- Sliding jaw of a three-jaw gripper; it carries the user's finger. 4,500 a year.
- Datum: finger face z = 0, z up; x = 0 at the face's inner end, 14 from the gripper's axis when open. Travel 4 inward.
- Finger seat: 8 h9 wide, M4 threads 8 deep at x = 4.5 and 16.5, cross slot 3 H9 x 2 at x = 10.5.
- Guide: slot 8.04 wide up to z = 7.97, then 16.3 wide to z = 15.03; it ends 31 from the axis.
- Drive: a cam, z = 5.3 to 14 when open, with an inclined T-slot. Its bearing face passes x = -10 at z = 5.3 and moves out 0.8 per mm of height. The slot is 8.28 wide and 2.65 deep, then 4.3 wide between lips 2.55 thick. It pulls with up to 925 N square to the slope.
- A cover plate fills z = 3 to 5 within 8.5 of the axis.
- Finger load: 165 N at z = -30. Dry chips, grease.

The jaw is a T in section: a 7.98 mm blade that is also the finger seat, and 16 mm wings, 7 thick, that hold it in the slot. The finger's 165 N bends the blade under the wings with 165 × 38 = 6,270 N·mm, about 13 MPa with the two threaded holes taken off. Strength is no issue there; wear in the slot and on the cam is. So it is 16MnCr5, milled from flat bar, case-hardened and ground on its guide faces, then blackened.

The inner end is cut to the cam's slope. A head 2.5 mm thick and a 4 mm neck form the hook, with 0.3 mm of side play. Closed, about 5.7 mm of slope stays engaged, so 925 N puts 925 / (4 × 5.7) = 41 MPa in the neck.

Below z = 5.3 nothing reaches inward of the finger face, which clears the cover plate. Chamfers on the nose and the wings' inner edges help it find slot and cam at assembly.

CAD program (OpenSCAD, mm):

```openscad
// Jaw. x = 0 at the inner end of the finger seat, which lies on z = 0.

$fn = 96;

LEAD_IN = 0.3;
JAW_OPEN = 14;
JAW_L = 21;
JAW_W = 7.98;  // finger seat 8 h9
JAW_H = 15;
WING_W = 16;
WING_H = 7;
KEY_W = 3;  // cross slot 3 H9 between two M4
KEY_DEPTH = 2;
FINGER_PITCH = 12;
RATIO = 0.8;
WEDGE = atan(RATIO);
HOOK_Z = 5.3;  // the hook's underside
HOOK_NOSE = 6.8;  // its tip
WEDGE_R = 4;  // the wedge face's radius at the height of the underside
HOOK_T = 2.5;
HOOK_GROOVE = 3;
HOOK_NECK = 4;
NOSE_LEAD_IN = 0.5;  // chamfers at the jaw's inner end
WING_LEAD_IN = 0.7;
THREAD_D = 4;
THREAD_PITCH = 0.7;
THREAD_DEPTH = 8;
CORE_DEPTH = 10;
OUT = 40;  // a length that runs clear of any piece
eps = 0.01;

nose = HOOK_NOSE - JAW_OPEN;

// Extrudes a cross-section, drawn in y and z, over the jaw's length.
module along_jaw() {
    translate([nose, 0, 0])
        rotate([90, 0, 90])
            linear_extrude(JAW_L - nose)
                children();
}

// The wedge face: z points outward and down from it.
module on_wedge() {
    translate([WEDGE_R - JAW_OPEN, 0, HOOK_Z])
        rotate([0, 90 + WEDGE, 0])
            children();
}

// Everything on the inner side of a plane at this depth behind the wedge face.
module wedge_scrap(depth = 0) {
    on_wedge()
        translate([-OUT / 2, -OUT / 2, -OUT])
            cube([OUT, OUT, OUT + depth]);
}

// The 45 degree cut that takes the sharp lower edge off the wings' inner end.
module wing_lead_in() {
    z = JAW_H - WING_H;
    edge = WEDGE_R + RATIO * (z - HOOK_Z) + (HOOK_T + HOOK_GROOVE) / cos(WEDGE) - JAW_OPEN;
    translate([edge + WING_LEAD_IN, 0, z])
        rotate([0, -135, 0])
            translate([-WING_LEAD_IN, -OUT / 2, 0])
                cube([2 * WING_LEAD_IN, OUT, WING_LEAD_IN]);
}

module stem() {
    along_jaw()
        translate([-JAW_W / 2, 0])
            square([JAW_W, JAW_H]);
}

// The wings end within the hook's grooves, which trim them to length.
module wings() {
    difference() {
        along_jaw()
            translate([0, JAW_H - WING_H / 2])
                hull() {
                    square([WING_W - 2 * LEAD_IN, WING_H], center = true);
                    square([WING_W, WING_H - 2 * LEAD_IN], center = true);
                }
        wedge_scrap(HOOK_T + HOOK_GROOVE / 2);
        wing_lead_in();
    }
}

// A groove each side of the hook for the cam's lips
module hook_grooves() {
    on_wedge()
        for (side = [0, 1])
            mirror([0, side, 0])
                translate([-OUT / 2, HOOK_NECK / 2, HOOK_T])
                    cube([OUT, OUT, HOOK_GROOVE]);
}

// A tapped hole upward from z = 0, with a chamfer at its entry.
module finger_thread() {
    translate([0, 0, -eps]) {
        cylinder(d = THREAD_D - THREAD_PITCH, h = CORE_DEPTH + eps);
        cylinder(d = THREAD_D, h = THREAD_DEPTH + eps);
        cylinder(r1 = THREAD_D / 2 + LEAD_IN + eps, r2 = THREAD_D / 2, h = LEAD_IN + eps);
    }
}

difference() {
    union() {
        stem();
        wings();
    }

    // Room under the hook
    translate([-OUT, -OUT / 2, -eps])
        cube([OUT, OUT, HOOK_Z + eps]);

    // Cross slot
    translate([JAW_L / 2 - KEY_W / 2, -OUT / 2, -eps])
        cube([KEY_W, OUT, KEY_DEPTH + eps]);

    // The inclined hook: wedge face, head, and a groove each side for the cam's lips
    wedge_scrap();
    hook_grooves();

    // Lead-ins: the nose finds the slots of body and cam
    for (side = [-1, 1])
        translate([nose, side * JAW_W / 2, -eps])
            linear_extrude(JAW_H + 2 * eps)
                circle(NOSE_LEAD_IN, $fn = 4);

    for (s = [-1, 1])
        translate([JAW_L / 2 + s * FINGER_PITCH / 2, 0, 0])
            finger_thread();
}
```
